A robot's waist is stopped by a steel lever that rocks on this pivot and presses a buffer. The pivot stands out level from a cast-iron boss.

Requirements, measured from the boss face, which is 116 mm from the waist axis:
- Boss: bored 40 mm, with 41 mm of metal behind the face.
- Lever: 20 mm thick, lies on the face, hole 45.2 mm, swings 17° each way. It must not come off.
- Load: 49 kN across the pivot at the lever's mid-thickness, in a rare full-speed overrun.
- Room: a sheet wall curves round the waist axis at 145.5 mm radius.
- The pivot can only go in from the lever's side, and must never work loose.
- Dry, dusty, no upkeep. 300 a year.

The load sits 10 mm out from the boss, so the pivot bends most where it enters the bore: 49 kN × 10 mm on a 40 mm round gives 78 MPa, plus 39 MPa of mean shear. 42CrMo4 carries that with room for shock.

It is one turned piece. The shank is 40.04 mm, a press fit in the 40 mm bore, and 40 mm long to use nearly all the metal there. A 1 mm chamfer starts it. The 45 mm journal makes a shoulder that seats on the boss face, and bears on the lever at 49,000 / (45 × 20) = 54 MPa.

The journal is 20.3 mm long, so the lever keeps 0.3 mm of end play when the pivot is pressed home. A 50 mm head, 4.7 mm thick, holds the lever on without a ring or screw. Its rim reaches 143.2 mm from the waist axis, 2.3 mm short of the sheet wall.

The model, in CadQuery:

```python
"""Waist stop pivot."""

import cadquery as cq

PIVOT = 45
PIVOT_SHANK = 40
PIVOT_SHANK_LENGTH = 40
PIVOT_HEAD = 50
PIVOT_HEAD_T = 5
LEVER_T = 20

result = (
    cq.Workplane("XY")
    .workplane(offset=-PIVOT_SHANK_LENGTH)
    .circle(PIVOT_SHANK / 2 + 0.02)
    .extrude(PIVOT_SHANK_LENGTH)
    .faces("<Z")
    .edges()
    .chamfer(1)
    .faces(">Z")
    .workplane()
    .circle(PIVOT / 2)
    .extrude(LEVER_T + 0.3)
    .faces(">Z")
    .workplane()
    .circle(PIVOT_HEAD / 2)
    .extrude(PIVOT_HEAD_T - 0.3)
)
```
